Six of these carry an indoor rover over mats, ramps and small stones. Pupils pull them onto the hub by hand, and nothing else may hold them.

Datum: the wheel's middle plane; the axle runs 21 mm above the floor. The hub's barrel is 26 mm in diameter, from 7 mm outboard to 9 mm inboard, and narrows by 1 degree toward the inboard end. A flange of 27.6 mm, 2 mm thick, follows at the outboard end.

A board surrounds each steered wheel: it stays 11 mm from the middle plane on each side, and 22.5 mm ahead of and behind the axle. Each wheel carries up to 3 N, pulls with about the same force, and is twisted on the spot when it steers. Volume: 12,000 a year.

Grip on the floor and on the hub both call for a soft, stretchy material, so the tyre is natural rubber, compression moulded. It is solid: at 3 N a wheel it needs no air or foam.

The bore is 25.3 mm on a 26 mm barrel. That is 2.8% of stretch, enough to hold by friction and easy to pull on. A recess 2.5 mm deep takes the flange, whose face then lies 0.5 mm inside the side wall.

Outside it is 42 mm in diameter and 19 mm wide, which leaves 1.5 mm to the board on each side. The tread is crowned by 0.8 mm, with 2.5 mm shoulders, so that it twists more easily on the spot.

Two rows of 20 blocks are set half a pitch apart, so that a block in one row meets a groove in the other and the wheel rolls more evenly. The grooves widen from 1.6 mm at the crown to 3.4 mm at the side, so each mould half draws off sideways from the middle. Only the fine groove round the crown holds it back, by 0.4 mm, and the soft rubber gives way there.

CAD program (build123d, mm):

```python
"""Tyre, laid flat: z runs outboard along the axle, from the wheel's middle plane."""

import math
from build123d import *

TYRE_R, TYRE_W, TYRE_CROWN, TYRE_SHOULDER = 21, 19, 0.8, 2.5
TREAD_BLOCKS, GROOVE_W, GROOVE_DEEP = 20, (1.6, 3.4), (1.2, 3.6)  # a groove opens from the crown to the side wall
CROWN_GROOVE = 0.8  # between the two rows of blocks
TYRE_STRETCH = 0.35  # on the radius
HUB_R = 13
HUB_FACE = 9
HUB_BACK = -9
FLANGE_R, FLANGE_T = 13.8, 2
DRAFT = 1


def span(x0, x1, y0, y1, r=0):
    """A rectangle between its four edges."""
    with BuildSketch(mode=Mode.PRIVATE) as s:
        with Locations(((x0 + x1) / 2, (y0 + y1) / 2)):
            RectangleRounded(abs(x1 - x0), abs(y1 - y0), r) if r else Rectangle(abs(x1 - x0), abs(y1 - y0))
    return s.sketch


def corners(sketch, *spots):
    """The sketch's corners at these spots."""
    return [min(sketch.vertices(), key=lambda v: math.dist((v.X, v.Y), spot)) for spot in spots]


def both(*spots):
    """These spots, and their mirror images across the x axis."""
    return [(x, side * y) for x, y in spots for side in (-1, 1)]


def lean(depth):
    return depth * math.tan(math.radians(DRAFT))


def tread_groove(side):
    """One flank runs straight across, and the other sweeps away toward the side wall."""
    with BuildPart(mode=Mode.PRIVATE) as p:
        for z, wide, deep in zip((0, side * TYRE_W / 2), GROOVE_W, GROOVE_DEEP):
            with BuildSketch(Plane.XY.offset(z)):
                add(span(TYRE_R - deep, TYRE_R + 1, -GROOVE_W[0] / 2, wide - GROOVE_W[0] / 2))
        loft(ruled=True)
    return p.part


half, bore, seat = TYRE_W / 2, HUB_R - TYRE_STRETCH, HUB_FACE - FLANGE_T
with BuildPart() as p:
    with BuildSketch(Plane.XZ) as s:
        edge = TYRE_R - TYRE_CROWN
        with BuildLine():
            ThreePointArc((edge, -half), (TYRE_R, 0), (edge, half))
            Polyline((edge, half), (FLANGE_R + 0.4, half), (FLANGE_R, seat), (bore, seat), (bore - lean(seat - HUB_BACK), HUB_BACK), (bore + 0.5, -half), (edge, -half))
        make_face()
        fillet(corners(s, *both((edge, half))), TYRE_SHOULDER)
        with Locations((TYRE_R, 0)):
            Circle(CROWN_GROOVE / 2, mode=Mode.SUBTRACT)
    revolve(axis=Axis.Z)
    for side in (-1, 1):  # two rows of blocks, half a pitch apart
        groove = tread_groove(side)
        with PolarLocations(0, TREAD_BLOCKS, start_angle=side * 90 / TREAD_BLOCKS):
            add(groove, mode=Mode.SUBTRACT)

result = p.part
```
